One of four arms of a 250 g quadcopter; a single piece must serve every corner, turned or turned over.

- Datum: aircraft centre, measured along the arm, which points 57° from the fore-and-aft line.
- Root: clamped between two flat plates 3 mm apart, the upper reaching 24.5 mm, the lower 27 mm. M2 screws at 8 and 20 mm. The next arm's root adjoins at the aircraft's crosswise centre plane.
- Motor on top at 75 mm: M2 on a 9 mm circle, at 45° to the arm; bell 18.7 mm across; shaft end in the middle.
- Foot below: its V-shaped key, 1.4 mm wide and 2 mm high, stands up into the arm, point 9.2 mm beyond the motor axis, ends at 6.6 mm and ±3.8 mm.
- Three motor wires run along the top.
- Loads at the motor: 3.5 N up in flight; 100 N either way in a crash, without lasting bend.
- 12,000 a year.

The crash settles the material. With 100 N at the motor, the bending in a slim 3 mm arm runs to some 400 MPa, so I take aluminium 7075-T6, which yields at about 500.

The arm is 6.5 mm wide outboard and widens to 9 mm at the clamp. At the upper plate's end, where it is 8.8 mm wide, the moment is 100 x 50.5 = 5,050 N mm, or 382 MPa; at 6.5 mm it would be 518 and the arm would stay bent. Two slots take out metal under the wires, 0.4 g an arm. The inner one, 2 mm wide, sets the peak: 2,800 N mm on 4.5 x 3 mm gives 415 MPa.

The tip spreads to 13.8 mm round the motor screws, and its point runs over 2 mm beyond the bell, which makes room for a 1.7 mm V-slot that takes the foot's key.

The outline is laser-cut. The holes and slots are narrow or lie close together, so they are drilled and milled; then the arm is anodised.

The part in CadQuery (millimetres):

```python
"""Arm. The rear right arm; the others are the same piece, turned or turned over."""

import math
import cadquery as cq

M2_CLEAR = 2.2
ARM_T = 3
CORNER_R = 1
DIAGONAL, ARM_ANGLE, ARM_W = 150, 57, 6.5
ARM_L = DIAGONAL / 2
ARM_SCREWS = (8, 20)  # along the arm
ARM_SLOTS = [(46, 55, 2), (57, 67, 3)]  # from, to and width, under the wires
CHEVRON = (9.2, 6.6, 3.8)
CHEVRON_W = 1.7
MOTOR_PCD, SHAFT_RELIEF = 9, 4
ARM_TIP = [(-7.2, ARM_W / 2, 2), (-4.7, 6.9), (-2.9, 6.9), (0, 5.5, 2), (3.6, 6.9), (7.3, 6.9), (12, 0)]  # about the motor axis
ROOT_W, TAPER_SPAN, ROOT_SIDE = 9, (23, 42.3), 14.5
ROOT_GAP, ROOT_HOLE = 0.15, (4.1, 11.5)  # the roots of each side meet between the plates
ROOT_BACK = [(ARM_SCREWS[1], -6.3, 3), (13, -2.9, 6), (5, -2.9)]  # along and across the arm; widest beside the outer screw


def polar(length, angle, across=0):
    """The point so far along a direction, and so far to its left."""
    c, s = math.cos(math.radians(angle)), math.sin(math.radians(angle))
    return length * c - across * s, length * s + across * c


def on_arm(along, across=0, radius=None):
    """A corner on the rear right arm."""
    return (*polar(along, ARM_ANGLE, across), *([radius] if radius else []))


def both_sides(half):
    """A whole outline from its half at positive y."""
    return [*half, *[(x, -y, *r) for x, y, *r in half if y][::-1]]


def outline(corners, radius=CORNER_R):
    """A closed wire through the corners, each rounded."""
    points = [cq.Vector(c[0], c[1]) for c in corners]
    path = cq.Workplane("XY")
    for k, corner in enumerate(corners):
        here, r = points[k], corner[2] if len(corner) > 2 else radius
        back = (points[k - 1] - here).normalized()
        on = (points[(k + 1) % len(points)] - here).normalized()
        half = math.acos(max(-1, back.dot(on))) / 2
        start = here + back * (r / math.tan(half))
        middle = here + (back + on).normalized() * (r / math.sin(half) - r)
        end = here + on * (r / math.tan(half))
        path = path.lineTo(start.x, start.y) if k else path.moveTo(start.x, start.y)
        path = path.threePointArc((middle.x, middle.y), (end.x, end.y))
    return path.close()


MOTOR_HOLES = [polar(MOTOR_PCD / 2, 45 + 90 * k) for k in range(4)]

(wide, narrow), (end, across) = TAPER_SPAN, ROOT_BACK[-1]
tip = [on_arm(ARM_L + x, y, *r) for x, y, *r in both_sides([(narrow - ARM_L, ARM_W / 2, 20), *ARM_TIP])]
root = [on_arm(wide, -ROOT_W / 2, 5), *[on_arm(*corner) for corner in ROOT_BACK], (ROOT_GAP, on_arm(end, -across)[1]), (ROOT_GAP, ROOT_SIDE, 0.5), (3.5, ROOT_SIDE + 0.9, 6), on_arm(wide, ROOT_W / 2, 10)]

arm = (
    outline(tip + root)
    .extrude(ARM_T)
    .pushPoints([on_arm(r) for r in ARM_SCREWS] + [on_arm(ARM_L + x, y) for x, y in MOTOR_HOLES])
    .circle(M2_CLEAR / 2)
    .cutBlind(ARM_T)
    .pushPoints([on_arm(ARM_L), ROOT_HOLE])
    .circle(SHAFT_RELIEF / 2)
    .cutBlind(ARM_T)
)

for slot_start, slot_end, width in ARM_SLOTS:
    arm = (
        arm.pushPoints([on_arm((slot_start + slot_end) / 2)])
        .slot2D(slot_end - slot_start, width, ARM_ANGLE)
        .cutBlind(ARM_T)
    )

# about the motor axis, with x along the arm
chevron_point, chevron_end, chevron_half = CHEVRON
chevron_l = math.hypot(chevron_point - chevron_end, chevron_half) + CHEVRON_W
for s in (1, -1):
    lean = math.degrees(math.atan2(s * chevron_half, chevron_end - chevron_point))
    arm = (
        arm.pushPoints([on_arm(ARM_L + (chevron_point + chevron_end) / 2, s * chevron_half / 2)])
        .slot2D(chevron_l, CHEVRON_W, ARM_ANGLE + lean)
        .cutBlind(ARM_T)
    )

result = arm
```
